Two flat legs carry a robot's camera head. A front and a rear cover hide them and keep rain off the cables; this is the front one.

Datum: middle plane x = 0; the legs' front face y = 0; the deck fitting's top z = 0.

- Legs: x = 43 to 55 on both sides, up to z = 236. M4 threads in the front faces at x = ±49, z = 19 and 157.
- Top plate: z = 221 to 233, reaching forward to y = −6.
- Neck: 70 mm diameter, axis at y = −83. Foam tape, 2 mm thick, surrounds it from z = 252 to 257 and seals at 1.5 mm.
- Rear cover: meets this one on a line from y = −65 at the foot to −83 at z = 212, then straight up.
- Rain lip on the deck fitting: 8 mm high, out to x = ±60 and from y = −59 to 5.
- Cables: inside the legs, from x = ±34.5 outward.
- Turning head: begins at z = 274. At least 72 mm to either side of the neck's axis, its camera housings and their wiper dip to z = 253 as they tilt.
- Sun and rain; 200 a year; no tooling money.

With no tooling money for a hollow, leaning shape, I print it upright in ASA and paint it. It stands about 257 mm high, with walls of about 3 mm, thinning to 2 mm at the front edge of the sloping top.

The foot clears the rain lip inside it by 3 mm at each side, and starts 0.3 mm above the deck fitting. Toward the top the shape leans back, over the top plate and up to the neck. There a half round of 73 mm diameter squeezes the foam to 1.5 mm. From z = 253 up, the cover keeps within 71 mm of the neck's axis, so the tilting camera housings and their wiper pass beside it. The edge stops 0.2 mm short of the joint line, so the covers cannot hold each other off.

Four bosses reach in to the legs' front faces. Each screw head bears 8 mm from the leg, down an 8.4 mm bore, so the screws clamp short, solid plastic and not the thin skin.

An opening of 56 × 138 mm passes through between the legs. Its own 3 mm walls end at x = ±31 in the narrow part, 3.5 mm from the cables, and keep rain off them. A little still seeps through the joint in the opening's floor, which is 0.4 mm wide as the rear cover stops short too; it drips 8 mm behind the rain lip.

The model, in CadQuery:

```python
"""Mast front cover. Here the legs' front face is at y = 18, and the deck fitting's top at z = 523."""

import math
import cadquery as cq

SIDES = (1, -1)
CLEAR = {2.5: 2.9, 3: 3.4, 4: 4.5, 5: 5.5, 6: 6.6, 8: 9}  # ISO 273 medium
TAPE_GAP = 1.5
PLINTH_Z = 523
PAN_Y, MAST_TOP, MAST_WALL = -65, 780, 3
MAST_ROWS = [(PLINTH_Z + 0.3, -62, 106, 66), (720, -87, 62, 62), (745, -124, 57, 61), (772, -127, -6, 59), (MAST_TOP, -120, -24, 55)]  # z, rear, front, half width
MAST_ROOM = [(PLINTH_Z - 1, -58.8, 103.2, 63), (721, -84, 58.7, 59), (745, -120.5, 52, 58), (771, -123.8, -12, 56), (MAST_TOP - MAST_WALL, -118, -26, 53)]
MAST_SEAM = [(-46, PLINTH_Z - 10), (PAN_Y, 735), (PAN_Y, MAST_TOP + 10)]
WINDOW, WINDOW_MOUTH, WINDOW_Z = (56, 138), (86, 166), 619
LEG_X = 49
LEG_Y = (-36, 18)
COVER_SCREWS, COVER_BOSS = (542, 680), 8
NECK_D = 70


def rounded(w, h, radius):
    return cq.Sketch().rect(w, h).vertices().fillet(radius)


def mast_loft(rows, radius):
    sections = [
        rounded(2 * half, front - rear, radius).moved(cq.Location((0, (rear + front) / 2, z)))
        for z, rear, front, half in rows
    ]
    return cq.Workplane("XY").placeSketch(*sections).loft(ruled=True)


def mast_window(wall):
    """The opening through the arch, flared at both faces."""
    sections = []
    for y, rake, (w, h), r in ((-80, -7, WINDOW_MOUTH, 16), (-58, -7, WINDOW, 8), (62, -12.5, WINDOW, 8), (90, -12.5, WINDOW_MOUTH, 16)):
        angle = math.radians(-rake)
        plane = cq.Plane(origin=(0, y, WINDOW_Z), xDir=(1, 0, 0), normal=(0, math.cos(angle), math.sin(angle)))
        sections.append(rounded(w + 2 * wall, h + 2 * wall, r + wall).moved(cq.Location(plane)))
    return cq.Workplane("XY").placeSketch(*sections).loft(ruled=True)


def make_mast_front_cover():
    """The front half of the arch's skin."""
    outside, face = mast_loft(MAST_ROWS, 12), LEG_Y[1]
    room = mast_loft(MAST_ROOM, 12 - MAST_WALL).cut(mast_window(MAST_WALL))
    spots = [(s * LEG_X, z) for s in SIDES for z in COVER_SCREWS]
    bosses = (
        cq.Workplane("XZ", origin=(0, face, 0))
        .pushPoints([(x + math.copysign(4, x), z) for x, z in spots])
        .rect(22, 15)
        .extrude(-100)
        .intersect(outside)
    )
    front = (
        cq.Workplane("YZ", origin=(-80, 0, 0))
        .polyline([*[(y + 0.2, z) for y, z in MAST_SEAM], (200, MAST_TOP + 10), (200, PLINTH_Z - 10)])
        .close()
        .extrude(160)
    )
    screws = cq.Workplane("XZ", origin=(0, face, 0)).pushPoints(spots).circle(CLEAR[4] / 2).extrude(-COVER_BOSS)
    heads = cq.Workplane("XZ", origin=(0, face + COVER_BOSS, 0)).pushPoints(spots).circle(4.2).extrude(COVER_BOSS - 100)
    neck = cq.Workplane("XY", origin=(0, PAN_Y, MAST_TOP)).circle(NECK_D / 2 + TAPE_GAP).extrude(-12)
    return (
        outside.cut(room)
        .union(bosses)
        .cut(mast_window(0))
        .intersect(front)
        .cut(screws)
        .cut(heads)
        .cut(neck)
    )


result = make_mast_front_cover()
```
